Two identical uprights, one on each side, carry the pilot's camera between the decks of a small quadcopter. A finger must be able to tilt the camera, and friction must then hold it.

Origin: on the lower deck, directly below the pivot; x fore and aft, y up, in mm.

- The decks are 25 apart.
- The lower deck, 3 thick, has through slots 5 long and 2.2 wide with round ends, centred at x = ±3.6.
- The upper deck has pockets of the same shape directly above, only 1.1 deep.
- An M2 screw at y = 12 passes through the upright into the camera's side. With a 5 mm rubber washer it presses the upright against the case with 25 N.

The decks rest on separate posts and must not be forced apart. The uprights have to go in without screws of their own. Make 10,000 a year.

The deck slots are 2.2 mm wide, so 2 mm phenolic laminate fits with 0.1 mm between each face and the slot's straight sides. It is flat work for the router.

Tabs do the locating, and the decks trap the plate once they are closed. Each tab is 3.5 mm long, so its square corners pass the slots' round ends, but with only 0.04 mm to spare on each face. Sheet sold as 2 mm can be over 0.1 mm thicker, so it must be gauged and none above 2.05 mm used. The lower tabs reach 2.5 mm down and stay inside the 3 mm deck. The upper ones are 1 mm high and stop 0.3 mm short of the pocket's end, so they cannot push the decks apart.

The shoulders are 24.8 mm apart, 0.2 mm less than the gap between the decks. At the full 25 mm, a plate routed 0.1 mm too long lifts the upper deck off its posts; here it still has 0.1 mm to spare. The upper tabs stand 0.8 mm deep in the pockets. The price is that the plate, and the camera with it, can move up and down by 0.2 mm. A router leaves a radius in inside corners, so each tab has round reliefs of 0.8 mm radius beside it, and the shoulders sit flat.

The plate is 16.6 mm wide at the decks for a steady stance and 12.6 mm at the waist, which still leaves over 5 mm on either side of the 2.2 mm pivot hole.

The model, in build123d:

```python
"""Camera plate. Lies flat: x runs along the body from the pivot, y upward from the deck."""

from build123d import *

STANDOFF_L = 25
SHOULDER_L = STANDOFF_L - 0.2  # the decks seat on their posts, not on the shoulders
M2_CLEAR = 2.2
WINDOW_R = 0.8
CAMERA_UP = 12
CHEEK_T = 2
CHEEK_L = 16.6
CHEEK_WAIST = 2
TAB_L = 3.5
TAB_PITCH = 7.2
TAB_DOWN = 2.5
TAB_UP = 1


def whole(half):
    """A symmetric outline from its +x half."""
    return half + [(-x, y) for x, y in reversed(half)]


middle = SHOULDER_L / 2
tabs = [(e * TAB_PITCH / 2, -TAB_DOWN) for e in (1, -1)]
reliefs = [(x + s * (TAB_L / 2 + WINDOW_R), y) for x, _ in tabs for s in (1, -1) for y in (0, SHOULDER_L)]
with BuildPart() as plate:
    with BuildSketch():
        Polygon(*whole([(CHEEK_L / 2, 0), (CHEEK_L / 2, 4), (CHEEK_L / 2 - CHEEK_WAIST, middle),
                        (CHEEK_L / 2, SHOULDER_L - 4), (CHEEK_L / 2, SHOULDER_L)]), align=None)
        with Locations(*tabs):
            Rectangle(TAB_L, TAB_DOWN + SHOULDER_L + TAB_UP, align=(Align.CENTER, Align.MIN))
        with Locations(*reliefs):
            Circle(WINDOW_R, mode=Mode.SUBTRACT)
        with Locations((0, 0), (0, SHOULDER_L)):
            Rectangle(TAB_PITCH - TAB_L - 2 * WINDOW_R, 2 * WINDOW_R, mode=Mode.SUBTRACT)
    extrude(amount=CHEEK_T)
    with Locations((0, CAMERA_UP)):
        Hole(M2_CLEAR / 2)

result = plate.part
```
